Design the seat for a sealed ball bearing, 12 × 32 × 10 mm, that carries one end of a cable wheel's shaft. It mounts on the inside of a 4 mm steel cheek, which has a 32 mm hole on the shaft's axis and three 5.5 mm holes on a 46 mm circle, at 30°, 150° and 270°. The bearing's inward face must lie 12 mm from the cheek's inside. A circlip on the shaft, behind the bearing, needs 18 mm of free diameter. The load is up to 650 N across the shaft, with a smaller push along it, outward or, through the circlip, inward. The wheel sheds water and grit. Each product has two, so 400 are made a year.

The cheeks are welded and can't hold a bearing fit themselves, so a separate turned ring carries it. It is 6061-T6 bar, 58 mm across and 12 mm thick.

The seat is bored first, 31.98 mm for a light press and 10 mm deep, so the bearing ends flush with the inward face. Behind it the bore drops to 26 mm. That shoulder takes the outward push on the outer ring and leaves room for the circlip. Only the fit resists the inward push, so the bearing is pressed in with retaining compound.

A 31.8 mm pilot reaches 3.5 mm into the cheek's 32 mm hole. It centres the housing and stays within the plate's 4 mm. Three M5 threads run through the full 12 mm, so the screws come from outside and need no nuts beside the wheel. They leave 4.5 mm of metal toward the bearing and 3.5 mm toward the rim.

CAD program (CadQuery, mm):

```python
"""Bearing housing. Its inward face is z = 0; the cheek's inside lies at z = 12, and the pilot points to +z."""

import cadquery as cq

PLATE_T = 4
HOUSING_TIGHT = 0.02
SHEAVE_BEARING = (12, 32, 10, 18.4)  # 6201-2RS: bore, outside, width, inner ring
HOUSING_D, HOUSING_L, HOUSING_BORE, HOUSING_PILOT, HOUSING_PCD = 58, 12, 26, 32, 46


def turned(contour):
    """The turned solid between a contour, given by its corners as (diameter, z), and the axis."""
    points = [(0, contour[0][1]), *[(d / 2, z) for d, z in contour], (0, contour[-1][1])]
    return cq.Workplane("XZ").polyline(points).close().revolve(360, (0, 0), (0, 1))


HOUSING_END = HOUSING_L + PLATE_T - 0.5
HOUSING_OUTSIDE = [(HOUSING_D - 1, 0), (HOUSING_D, 0.5), (HOUSING_D, HOUSING_L - 0.5), (HOUSING_D - 1, HOUSING_L), (HOUSING_PILOT - 0.2, HOUSING_L),
                   (HOUSING_PILOT - 0.2, HOUSING_END - 0.5), (HOUSING_PILOT - 1.2, HOUSING_END)]
HOUSING_INSIDE = [(SHEAVE_BEARING[1] + 1, 0), (SHEAVE_BEARING[1] - HOUSING_TIGHT, 0.5), (SHEAVE_BEARING[1] - HOUSING_TIGHT, SHEAVE_BEARING[2]), (HOUSING_BORE, SHEAVE_BEARING[2]), (HOUSING_BORE, HOUSING_END)]

housing_screws = cq.Workplane("XY").polarArray(HOUSING_PCD / 2, 30, 360, 3).circle(5 / 2).extrude(HOUSING_L)

housing = turned(HOUSING_OUTSIDE).cut(turned(HOUSING_INSIDE)).cut(housing_screws)

result = housing
```
